- Lets the motor's electrical feedthrough pass the wall of a welded compressor shell, gas-tight at 27.5 bar.
- The shell is round, 180 mm outside and 170 inside; the feedthrough's axis is radial.
- The feedthrough is a steel cup 32 mm across and 14 long, with a rim at its inner end that flares to 36. It is pushed in from inside and welded at the rim, which needs a flat seat all round.
- Outside, a terminal box with a flat 2 mm floor and a 34 mm hole is welded on. Its floor must clear the round shell.
- Helium and oil inside, room air outside.
- One per machine, 1,500 a year.

Both neighbours are flat and the shell is round, so a ring has to make up the difference. I turn it from thick-walled S235 tube, which wastes little and welds well to shell, cup and box.

The bore is 32.1 for the cup. At 42 outside, the box's floor rests on a ring 4 mm wide round its hole.

The shell's curve settles the length. At 21 mm off the axis its wall lies between 82.4 and 87.5 mm from the middle; on the axis it reaches out to 90. A ring 12 long, set from 82 to 94, stands clear of the wall at both ends all the way round, and the box clears the shell by 4 mm.

The gas pushes the feedthrough outward with 2.75 × π/4 × 32.1² = 2.2 kN. Its flared rim is wider than the bore, so pressure closes that joint.

CAD program (FreeCAD, mm):

```python
"""Terminal collar. Welded into the shell, it gives the feedthrough and the terminal box a flat seat each."""

import FreeCAD as App
import Part
from FreeCAD import Vector

FEEDTHROUGH_D = 32
TERMINAL_COLLAR = (42, 12)

outside = TERMINAL_COLLAR[0]
inside = FEEDTHROUGH_D + 0.1
length = TERMINAL_COLLAR[1]

collar = Part.makeCylinder(outside / 2, length)
bore = Part.makeCylinder(inside / 2, length)

result = collar.cut(bore)
Part.show(result)
```
